- Fills the front of a robot's knee, so that no mechanism shows there when the leg bends.
- Datum: the knee's axis; y forward, z up.
- It is fixed to the thigh's frame, on a flat at y = 45 that starts at z = 64, by two M3 screws at x = ±13, z = 69.
- The shin's front cover swings down and back round the axis by 130°. In the middle 50 mm of the width it comes no nearer to the axis than 59.5 mm, and reaches no higher than z = 7; two prongs beside that, from x = ±26 outward, reach z = 32.
- The thigh's cover hides everything above z = 35. Below that, at least the middle 45 mm of the width must be closed, down to z = −35.
- Someone may push its lower edge with 50 N.
- White gloss, seen by the audience; 100 a year.

Whatever closes a turning joint has to be round about its axis. The cap is a strip bent to a 59 mm radius, 50 mm wide, from z = 38 down to −39. The shin's cover slides past it with half a millimetre to spare, and uncovers it as the knee bends.

It hangs from the top only, and 2 mm of nylon would be too weak: 50 N at the lower edge, 70 mm below the root, would stress a plain strip to about 105 MPa. Two ribs behind it, each 4 mm wide and 11 mm deep, bring that down to 22 MPa even without the strip's help.

A 6 mm tab, 44 mm wide, joins strip and ribs to the flat on the frame. Its screws sit at z = 69, under the thigh's cover. At this number I print it in PA12, with ribs and tab in one piece, and paint it.

The part in build123d (millimetres):

```python
"""Knee cap. Here the knee's axis lies at y = 10, z = 450, and the front is toward -y."""

import math
from build123d import *

KNEE_Z = 450
LEG_Y = 10                                     # y of the knee's axis
CLEAR = {2: 2.4, 2.5: 2.9, 3: 3.4, 4: 4.5, 5: 5.5, 6: 6.6}
KNEE_BRIDGE = 514
ADD = Mode.ADD
CUT = Mode.SUBTRACT


def sin(degrees):
    return math.sin(math.radians(degrees))


def cos(degrees):
    return math.cos(math.radians(degrees))


def polar(radius, angle, centre=(0, 0)):
    return centre[0] + radius * cos(angle), centre[1] + radius * sin(angle)


def outline(points):
    """A sketch from corners (u, v) or (u, v, radius)."""
    path = []
    for k, p in enumerate(points):
        here, radius = Vector(*p[:2]), p[2] if len(p) > 2 else 0
        back, on = ((Vector(*points[j % len(points)][:2]) - here).normalized() for j in (k - 1, k + 1))
        half = back.get_angle(on) / 2
        reach = radius * cos(half) / sin(half)
        path.append((here + back * reach, here + (back + on).normalized() * (radius / sin(half) - radius), here + on * reach) if radius else (here,))
    return sketch_along(path)


def sketch_along(path):
    edges = []
    for k, part in enumerate(path):
        if len(part) == 3:
            edges.append(Edge.make_three_point_arc(*part))
        if (part[-1] - (following := path[(k + 1) % len(path)][0])).length > 1e-6:
            edges.append(Edge.make_line(part[-1], following))
    return Face(Wire(edges))


def box(u0, u1, v0, v1, radius=0):
    return outline([(u0, v0, radius), (u1, v0, radius), (u1, v1, radius), (u0, v1, radius)])


def laid_on(axis, level):
    """The sketch plane square to an axis: (u, v) is (y, z) on X, (x, z) on Y and (x, y) on Z."""
    return {"X": Plane.YZ.offset(level), "Y": Plane.XZ.offset(-level), "Z": Plane.XY.offset(level)}[axis]


def slab(axis, start, end, sketch, mode=ADD, at=Location()):
    """Extrudes a sketch along an axis, from start to end."""
    way = Plane(at).from_local_coords(Vector(*(a == axis for a in "XYZ"))) - at.position
    extrude(at * (laid_on(axis, start) * sketch), end - start, dir=way, mode=mode)


def holes(axis, start, end, diameter, spots=((0, 0),), at=Location(), mode=CUT):
    """Round holes along an axis; with mode=ADD, bosses."""
    plane = laid_on(axis, max(start, end) if axis == "Y" else min(start, end))
    with Locations(*(at * plane.location * Pos(*spot) for spot in spots)):
        Cylinder(diameter / 2, abs(end - start), align=(Align.CENTER, Align.CENTER, Align.MIN), mode=mode)


KNEE_CAP_Y, KNEE_CAP_TAB, KNEE_CAP_SCREWS = -35, 6, [(-13, KNEE_BRIDGE + 5), (13, KNEE_BRIDGE + 5)]


def arc_band(centre, radius, start, end, wall=2):
    """A strip bent round a centre; radius is its outside."""
    return sketch_along([[Vector(*polar(r, a, centre)) for a in angles] for r, angles in ((radius, (start, (start + end) / 2, end)), (radius - wall, (end, (start + end) / 2, start)))])


with BuildPart() as cap:
    slab("X", -25, 25, arc_band((LEG_Y, KNEE_Z), 59, 140, 222))
    for s in (-1, 1):       # ribs
        slab("X", s * 18, s * 22, arc_band((LEG_Y, KNEE_Z), 58, 133, 220, 11))
    slab("Y", KNEE_CAP_Y - KNEE_CAP_TAB, KNEE_CAP_Y, box(-22, 22, KNEE_Z + 30, KNEE_BRIDGE + 10, 2))
    holes("Y", KNEE_CAP_Y - KNEE_CAP_TAB, KNEE_CAP_Y, CLEAR[3], KNEE_CAP_SCREWS)

result = cap.part
```
